- The plate that a player faces when setting a ball launcher: it holds four dials, two toggles and a keypad.
- It lies in a recess 572 mm wide and 348 mm high, with its middle 10 mm below the datum point. Positions are (right, up) from that point.
- Dials: M7 bushes with a locating tab 7.8 mm to the right, at (-110, -30), (-30, -30), (50, -30) and (50, -105). They turn 300°.
- Toggles: M6 bushes at (130, -30) and (130, -105).
- Keypad: stuck on, 300 x 110 mm, centred at (0, 82). Its flat tail goes through at (90, 82).
- Eight M4 supports behind, at (±240, 154), (±276, 120), (±276, -115) and (±240, -148).
- Two door stays: M4 screws at (±273, 26) and (±273, 54).
- A thumb presses with 50 N. Sun, dew and sweaty hands. 800 a year.

Nothing on this plate needs a fold, so it is one laser-cut blank of 570 x 346 mm, which leaves 1 mm to the recess all round.

Its thickness follows from the thumb. Only eight points hold the plate, and its long edges run free for 480 mm between them. Taken as a strip 346 mm wide on that span, 2 mm aluminium bends under 50 N by 50 x 480³ / (48 x 70,000 x 231) = 7 mm. The four outer supports bring that down to about 5 mm at best, and the keys would feel loose. So the sheet is 4 mm thick, which is eight times as stiff and bends by less than 1 mm in the middle. The bushes of the dials and toggles, 7 mm long, still take their nuts.

The dial holes are 7.3 mm, each with a 3 mm hole beside it for the tab, so a hard twist cannot turn the whole dial. The toggles have 6.3 mm holes. A slot of 26 x 6 mm passes the keypad's tail and is hidden under the keypad.

The stays pull on the plate whenever the door is leant on, so their four screws go into M4 clinch nuts in 5.4 mm holes. A stay's foot, the plate and a nut add up to 2 + 4 + 2 = 8 mm, which an M4 x 8 screw only just fills, so the door's designer is asked for M4 x 10.

Each dial has eleven ticks, 30° apart, engraved rather than printed so that hired-out use does not rub them off. Black powder coating goes on before the engraving, which cuts through it to bright metal. Put on last, it would fill grooves only 0.2 mm wide and leave black ticks on black.

CAD program (CadQuery, mm):

```python
"""Control face. Flat, y up; its back lies on z = 0. Powder-coated black, then engraved."""

import cadquery as cq

PANEL = 4  # sheet thickness; 2 would give under a thumb
CLEAR = {3: 3.4, 4: 4.5, 5: 5.5, 6: 6.6}  # clearance holes by thread
CLINCH = {4: (5.4, 7.9, 2, 0.9), 5: (6.4, 8.7, 2, 0.9), 6: (8.7, 11, 4, 2.2)}  # hole, body, height, shank
BOX_X, BOX_Z, BEZEL = 320, (-218, 198), 34
OPEN_X, OPEN_Z = BOX_X - BEZEL, (BOX_Z[0] + BEZEL, BOX_Z[1] - BEZEL)
FACE_SCREW_AT = [(s * x, z) for s in (-1, 1) for x, z in ((240, 154), (276, 120), (276, -115), (240, -148))]
DIAL_AT = [(-110, -30), (-30, -30), (50, -30), (50, -105)]  # height, speed, spin, feed rate
TOGGLE_AT = [(130, -30), (130, -105)]  # random direction, remote bypass
KEYPAD_AT = (0, 82)
STAY_X, STAY_Z, STAY_T, STAY_PLAY = 260, 40, 2, 0.2  # two folding stays carry the open door
SIDES = (-1, 1)

STAY_FOOT_X = STAY_X + 2 * STAY_T + 1.5 * STAY_PLAY
STAY_SCREWS = [(s * (STAY_FOOT_X + 9), STAY_Z + z) for s in SIDES for z in (-14, 14)]  # on the face

FACE_SIZE, FACE_MIDDLE = (2 * OPEN_X - 2, OPEN_Z[1] - OPEN_Z[0] - 2), sum(OPEN_Z) / 2

face = (
    cq.Workplane("XY", origin=(0, FACE_MIDDLE, 0))
    .box(*FACE_SIZE, PANEL, centered=(True, True, False))
    .edges("|Z")
    .fillet(3)
    .faces(">Z")
    .workplane(origin=(0, 0, PANEL))
    .pushPoints([(KEYPAD_AT[0] + 90, KEYPAD_AT[1])])
    .slot2D(26, 6)  # the keypad's tail
    .cutThruAll()
    .pushPoints(FACE_SCREW_AT)
    .hole(CLEAR[4])
    .pushPoints(STAY_SCREWS)
    .hole(CLINCH[4][0])
    .pushPoints(DIAL_AT)
    .hole(7.3)
    .pushPoints([(x + 7.8, y) for x, y in DIAL_AT])
    .hole(3)
    .pushPoints(TOGGLE_AT)
    .hole(6.3)
)

# engraved ticks around each dial
ticks = (
    cq.Workplane("XY", origin=(0, 0, PANEL))
    .polarArray(14, -60, 300, 11)
    .rect(4, 0.2)
    .extrude(-0.3)
)
for x, y in DIAL_AT:
    face = face.cut(ticks.translate((x, y, 0)))

result = face
```
